- Mounting plate inside the power box of a vacuum coater. It holds the two thyristor units that control the evaporation current, and their firing boards.
- Datum: the box's lower front corner, outside; y to the rear, z up. Front and rear walls are 1.5 mm sheet, 308 mm apart over their outsides.
- The plate's mounting face looks toward the removable right cover, 131 mm away. Behind it, about 60 mm remain to the fixed left wall; nobody can reach in there.
- Thyristor units, 0.9 kg each, centred at y 87 and 221, z 465: flat feet 90 × 160 mm, four M5 screws on 70 × 145 mm.
- Firing boards, 130 × 90 mm, centred at y 87 and 221, z 315: four M3 standoffs on 120 × 80 mm.
- A 120 mm fan on the left wall reaches down to z 578.
- 208 V equipment: the plate must be earthed through the box.
- 30 a year.

Since only the cover side can be reached, every thread has to be captive in the plate. It is a flat blank of 2.5 mm DC01, laser-cut, fitted with press-in nuts and standoffs, and welded into the box. The weld also earths it.

- **305 mm wide:** it fills the space between front and rear walls, so both upright edges can be welded.
- **z 245 to 565:** this takes in the boards and the thyristor units, and ends 13 mm below the fan.
- **Eight 6.4 mm holes:** for M5 clinch nuts pressed in from behind. Their shanks are 0.9 mm long and end inside the sheet, so the thyristor units' feet lie flat.
- **Eight 4.2 mm holes:** for the M3 standoffs under the boards.

The load is small: two units weigh 2 × 0.9 × 9.81 = 18 N, and the welded edges carry that easily.

The model, in FreeCAD:

```python
"""Box plate. Flat; x and y are the box's y and z."""

import FreeCAD as App
import Part
from FreeCAD import Vector

CLINCH_HOLE = 6.4
STANDOFF_HOLE = 4.2
SKIN = 1.5
BOX_D = 308
BOX_PLATE_Z = (245, 565)
BOX_PLATE_T = 2.5
THYRISTOR_AT, THYRISTOR_PITCH = ((87, 465), (221, 465)), (70, 145)
FIRING_AT, FIRING_BOARD = ((87, 315), (221, 315)), (130, 90)
BOARD_EDGE = 5
BOARD_SPAN = 150


def span(size, middle=0):
    return middle - size / 2, middle + size / 2


def corners(w, h, x=0, y=0):
    return [(x + i * w / 2, y + j * h / 2) for i, j in ((-1, -1), (1, -1), (1, 1), (-1, 1))]


def block(x, y, z):
    return Part.makeBox(x[1] - x[0], y[1] - y[0], z[1] - z[0], Vector(x[0], y[0], z[0]))


def pegs(d, points, a, b):
    """Cylinders at points of the plane, from a to b along its normal."""
    return [Part.makeCylinder(d / 2, b - a, Vector(u, v, a)) for u, v in points]


def board_holes(size, x=0, y=0):
    w, h = (side - 2 * BOARD_EDGE for side in size)
    return corners(w, h, x, y) + [(x, v) for v in span(h, y) if w > BOARD_SPAN]


THYRISTOR_SCREWS = [c for at in THYRISTOR_AT for c in corners(*THYRISTOR_PITCH, *at)]

plate = block((SKIN, BOX_D - SKIN), BOX_PLATE_Z, (0, BOX_PLATE_T))
holes = pegs(CLINCH_HOLE, THYRISTOR_SCREWS, 0, BOX_PLATE_T)
holes += pegs(STANDOFF_HOLE, [c for at in FIRING_AT for c in board_holes(FIRING_BOARD, *at)], 0, BOX_PLATE_T)

result = plate.cut(holes)
Part.show(result)
```
